On this cooler the fan hangs lower than the fins, and air from its lowest strip would escape beneath them. Please design the piece that blocks it.

Heights are from the base's underside, x is forwards from its centre, in mm. The fan's rear face is at x = 24.5, and its frame starts at z = 30. Its opening is about 60 wide at z = 38, where the lowest fin lies; that fin's front edge is at x = 23. Two 6 mm pipe legs rise at (17, ±27.5). Two support walls, 1.2 thick with outer faces at y = ±18.5, offer top edges at z = 36.8 from x = 11 to 21.8, where their front corners are rounded 1.2.

The piece goes on from above, over the pipes, before the fins. It is then soldered to the lowest fin. It sees only air pressure and shock. 30,000 are needed yearly.

Air pressure on an 8 mm strip is slight, so the piece needs only one bend. I use 1.2 mm 5052-H32 aluminium, which exactly fills the space between the support's edges and the lowest fin. It comes from a progressive die and is nickel plated for the solder.

The upright wall covers z = 30 to 38 and is 72 mm wide, more than the fan's opening there. Its front face is flush with the fins at x = 23, which leaves 1.5 mm to the fan.

A flange runs back from the wall's top to x = 11.5 and is trapped under the fin. Two slots, 6.2 mm wide, pass the pipe legs. They run out through the bend, so the die cuts them in the flat, and their closed rear ends stop the baffle from moving forwards. Below the bend the wall stays whole, in front of the pipes.

The model, in FreeCAD:

```python
"""Baffle. Shuts the fan's lowest strip, which would blow under the fins. It is threaded on the front pipe, and lies between support and lowest fin."""

import math

import FreeCAD as App
import Part
from FreeCAD import Vector

pipe_d = 6
pipe_y = 27.5
pipe_xs = [-27, -17, -6, 6, 17]
fin_pitch = 1.5
fin_count = 56
stack_top = 122
stack_h = fin_count * fin_pitch  # over the top fin's flanges
stack_z = stack_top - stack_h
fin_front = 23
sheet_t, bend_r = 1.2, 1.2
bend_out = bend_r + sheet_t
baffle_y, baffle_x, baffle_slot = 36, 11.5, pipe_d + 0.2
fan_size = 92
fan_z = 76
fan_bottom = fan_z - fan_size / 2

x, z = fin_front - bend_out, stack_z - bend_out
c45 = math.cos(math.radians(45))


def bend(r):
    """Quarter arc of the bend, from the upright leg to the flat one."""
    return Part.Arc(
        Vector(x + r, -baffle_y, z),
        Vector(x + r * c45, -baffle_y, z + r * c45),
        Vector(x, -baffle_y, z + r),
    ).toShape()


flat = Part.makePolygon([
    Vector(x, -baffle_y, stack_z),
    Vector(baffle_x, -baffle_y, stack_z),
    Vector(baffle_x, -baffle_y, stack_z - sheet_t),
    Vector(x, -baffle_y, stack_z - sheet_t),
])
upright = Part.makePolygon([
    Vector(fin_front - sheet_t, -baffle_y, z),
    Vector(fin_front - sheet_t, -baffle_y, fan_bottom),
    Vector(fin_front, -baffle_y, fan_bottom),
    Vector(fin_front, -baffle_y, z),
])
profile = Part.Wire([bend(bend_out)] + flat.Edges + [bend(bend_r)] + upright.Edges)
baffle = Part.Face(profile).extrude(Vector(0, 2 * baffle_y, 0))

# slots, open to the front
slot_x, slot_r = pipe_xs[-1], baffle_slot / 2
slot_end = 2 * fin_front - slot_x
slots = []
for y in (-pipe_y, pipe_y):
    sides = Part.makePolygon([
        Vector(slot_x, y - slot_r, z),
        Vector(slot_end, y - slot_r, z),
        Vector(slot_end, y + slot_r, z),
        Vector(slot_x, y + slot_r, z),
    ])
    end = Part.Arc(
        Vector(slot_x, y + slot_r, z),
        Vector(slot_x - slot_r, y, z),
        Vector(slot_x, y - slot_r, z),
    ).toShape()
    outline = Part.Wire(sides.Edges + [end])
    slots.append(Part.Face(outline).extrude(Vector(0, 0, bend_out)))

result = baffle.cut(slots)
Part.show(result)
```
